A gear behind a cabinet door pulls the upper door rod through this part. Datum: gear axis, x upward, y across the door. The gear has a 10 mm pitch radius and, on this side, three teeth, 3 mm thick and 5.4 wide, with tips at 12.4. With the door locked they match points at x = 1.57, 7.85 and 14.14. Unlocking moves the part 15.7 mm toward −x.

It runs in a channel from y = 9.55 to 12.99, 12.5 mm deep from the door, in a case from x = −42 to 16. The rod is flat bar on edge, bolted against the side of this part by two M6 bolts 25 mm apart; there this part must lie at y = 0. A 9.5 mm screw head sits at x = 51, y = 0, at the same depth.

Normal pull is 150 N; a forced, jammed rod gives 1.26 kN. We make 60,000 a year.

The pull must step from the channel back to the centre line, so this is a cranked flat bar: S355, 3.04 × 12 mm on edge, stamped and bent in a progressive die, then zinc plated.

Three slots, 3.2 × 6.4 mm, take the teeth with 0.2 mm of play. Beside a slot 17 mm² remain, 74 MPa at 1.26 kN. The inner end lies at x = −26, so it stays inside the case when drawn in. The 45° crank starts at x = 65; drawn in, it clears the screw head by just under 0.5 mm. Two 6.1 mm holes, 8 and 33 mm from the tip, take the rod's bolts.

Bending is the weak spot if the rod is free sideways. The crank's offset is 11.2 mm and its plastic moment 12 × 3.04² / 4 × 355 = 9.8 N m, so it yields fully at about 880 N. The slot at x = 14.14, just inside the case's mouth, bears nearly the same moment on 5.6 mm of width: its plastic moment is 4.6 N m, so it yields fully at about 410 N. Normal work is safe even so, but a free rod forced while jammed bends the bar at a third of the 1.26 kN.

The bar therefore relies on a guide on the door, which is asked of the door's designer: it holds the rod sideways, both ways, at x = 130, with at most 0.5 mm of play a side. It is at most 10 mm long, so that the bar's tip, at x = 122 when locked, stays 3 mm short of it. The guide, 114 mm from the case's mouth, takes 1.26 kN × 10 / 114 = 110 N. That leaves 1.26 kN × 1.2 mm = 1.5 N m at the slot and at most 110 N × 69.5 mm = 7.7 N m at the crank, both below their plastic moments.

The model, in CadQuery:

```python
"""Upper rack bar."""

from math import radians, tan
import cadquery as cq

TURN = 90
CASE_W = 28
MODULE = 2
TEETH = 10
MESH = [TURN / 2 + k * 360 / TEETH for k in (-1, 0, 1)]  # three teeth and three slots a bar, so that they mesh only one way
PITCH_R = MODULE * TEETH / 2
BAR_T, BAR_W, BAR_BEND, BAR_CORNER, CRANK, ROD_HOLE, ROD_HOLES = 3.04, 12, 3, 2, 45, 6.1, (8, 33)
UPPER_BAR = (-26, 65, 122)  # inner end, crank, tip; a guide on the door holds the rod at x = 130
SLOT, SLOT_CORNER, SLOTS = (3.2, 6.4), 0.5, [PITCH_R * radians(a) for a in MESH]
BAR_Y = PITCH_R - 0.3 + BAR_T / 2


def make_rack_bar(start, crank, tip):
    """A flat bar with slots for the pinion, cranked to the door's centre line, with two holes for a door rod."""
    half = BAR_T / 2
    mitre = half * tan(radians(CRANK / 2))
    foot = crank + BAR_Y / tan(radians(CRANK))
    upper = [(start, BAR_Y + half), (crank + mitre, BAR_Y + half), (foot + mitre, half), (tip, half)]
    lower = [(start, BAR_Y - half), (crank - mitre, BAR_Y - half), (foot - mitre, -half), (tip, -half)]

    def bend_edges(a, b):
        """The two edges across the bar at the profile corners a and b."""
        return cq.selectors.NearestToPointSelector((*a, 0)) + cq.selectors.NearestToPointSelector((*b, 0))

    bar = (
        cq.Workplane("XY", origin=(0, 0, -BAR_W / 2))
        .polyline(upper + lower[::-1])
        .close()
        .extrude(BAR_W)
        .edges(bend_edges(lower[1], upper[2]))
        .fillet(BAR_BEND)
        .edges(bend_edges(upper[1], lower[2]))
        .fillet(BAR_BEND + BAR_T)
        .edges("|Y")
        .fillet(BAR_CORNER)
    )

    plan = cq.Workplane("XZ", origin=(0, CASE_W, 0))
    slot = cq.Sketch().rect(*SLOT).vertices().fillet(SLOT_CORNER)
    slots = plan.pushPoints([(x, 0) for x in SLOTS]).placeSketch(slot).extrude(2 * CASE_W)
    rod_holes = plan.pushPoints([(tip - x, 0) for x in ROD_HOLES]).circle(ROD_HOLE / 2).extrude(2 * CASE_W)
    return bar.cut(slots).cut(rod_holes)


result = make_rack_bar(*UPPER_BAR)
```
